A wheeled base frame needs a cross member that carries two swivel castors. It is welded between two 60 x 60 mm side tubes whose inner faces are 750 mm apart, with its underside level with theirs, and a floor sheet may lie 60 mm above that underside. The castors stand 315 mm to each side of the middle. Their M12 stems screw into separate nuts, 10 mm thick, that are welded under the member, and reach 12 mm above its underside. Each castor pushes up with 1.5 kN at most while the frame is rolled about indoors. We need 80 a year.

The member has to fill 750 mm between the side tubes, stay within 60 mm of height and leave room inside for the stem ends. A hollow section does all three, so it is a length of 60 x 60 x 3 box section in S235, sawn square and 750 mm long. It welds to the side tubes all round and lies flush with them above and below.

Each castor is 60 mm from the nearer side tube, so the bending moment is 1,500 × 0.06 = 90 N m. At the section through the stem hole that is about 9 MPa, so stiffness and strength are not in question. The 3 mm wall gives the nuts something to be welded to.

Two 13.5 mm holes at ±315 mm go through the lower wall only. The upper wall stays whole under the floor sheet. A drilling jig sets the holes.

The part in CadQuery (millimetres):

```python
"""Castor tube."""

import cadquery as cq

CLEAR = {2.5: 2.9, 3: 3.4, 4: 4.5, 5: 5.5, 6: 6.6, 8: 9, 10: 11, 12: 13.5, 16: 17.5}  # ISO 273 medium
TUBE = 60
TUBE_WALL = 3
BASE_W = 870
BASE_CASTOR_X = 315
FOOT_THREAD = 12


def tube(length, w=TUBE, h=TUBE, wall=TUBE_WALL):
    """Box section along x about the origin."""
    bore = cq.Workplane("XY").box(length, w - 2 * wall, h - 2 * wall).edges("|X").fillet(wall)
    return cq.Workplane("XY").box(length, w, h).edges("|X").fillet(2 * wall).cut(bore)


length = BASE_W - 2 * TUBE
wall = TUBE_WALL
feet = (-BASE_CASTOR_X, BASE_CASTOR_X)

foot_holes = (
    cq.Workplane("XY", origin=(0, 0, -TUBE / 2))
    .pushPoints([(x, 0) for x in feet])
    .circle(CLEAR[FOOT_THREAD] / 2)
    .extrude(wall)
)

result = tube(length, wall=wall).cut(foot_holes)
```
